A drone's motor bell has twelve air windows in its top, and spray falls straight on them. Design a part that turns with the bell, keeps the spray out and helps to draw hot air from the motor.

Measure from the bell's upper face, z 0. The bell is 88 mm across. In its middle stands a round boss, 46 mm across and 5 mm high. The windows are 11 mm holes on a 30 mm radius, the first at 15° and then every 30°. The propeller's hub is screwed down on the boss and reaches 51 mm out, so nothing may rise above z 5.

Top speed is 4,350 rpm, in either direction depending on the arm. The air is warm and carries chemical mist. Quantity: 6,000 a year.

Five millimetres of height has to hold a roof, an air passage and vanes. A flat vaned cap does this as one moulding in PA6-GF30, which stands the warmth and the mist and adds little mass to the rotor.

The roof is 1.5 mm thick and reaches the bell's full 88 mm. The windows end at a radius of 35.5 mm, so falling drops land well outside them. The rim dips and leaves a slot 2.5 mm high, through which the air is flung out.

Twelve vanes, 1.1 mm thick, stand at 0°, 30° and so on, between the windows and not over them. They are straight and radial, so the same part works in both directions of rotation.

A collar with a 46.2 mm bore centres the cap on the boss, where it is bonded. The hub also lies over the cap, which therefore ends at z 4.8, 0.2 mm below the top of the boss. A cap level with the boss leaves nothing for moulding tolerance or for glue under the collar: if it comes out 0.1 mm too high, it lifts the hub off the boss, and the preload of the hub's screws then rests on nylon, which creeps and lets them slacken. The mould parts at the rim, and its core forms vanes and bore without slides.

The model, in CadQuery:

```python
"""Motor fan. Roofs the bell's windows against spray; the air leaves by the slot under its rim.
The bell's upper face, z 0 in the brief, lies at z 43.5 here."""

from math import radians, tan
import cadquery as cq

POD_D = 88
VANES = 12
BELL_DECK = 43.5
BELL_TOP = 48.5
BELL_BOSS = 46

FAN_TOP = BELL_TOP - 0.2  # below the boss, so that the hub's screws never press on nylon
FAN_RIM = FAN_TOP - 2.3

bore, r, roof = BELL_BOSS / 2 + 0.1, POD_D / 2, FAN_TOP - 1.5
fan = (
    cq.Workplane("XZ")
    .polyline([
        (bore, FAN_TOP),
        (r - 7, FAN_TOP),
        (r - 0.1, FAN_RIM + 1.2),
        (r, FAN_RIM),
        (r - 7, roof),
        (bore + 1.4, roof),
        (bore + 1.3, BELL_DECK),
        (bore + 0.1, BELL_DECK),
    ])
    .close()
    .revolve(360, (0, 0, 0), (0, 1, 0))
)

start, end, width = bore + 0.8, r - 1.5, 1.1
height = roof + 0.2 - BELL_DECK
flare = 2 * height * tan(radians(1))
vane = (
    cq.Workplane("XY", origin=((start + end) / 2, 0, BELL_DECK))
    .rect(end - start, width)
    .workplane(offset=height)
    .rect(end - start + flare, width + flare)
    .loft(ruled=True)
)
for i in range(VANES):
    fan = fan.union(vane.rotate((0, 0, 0), (0, 0, 1), i * 360 / VANES))

result = fan
```
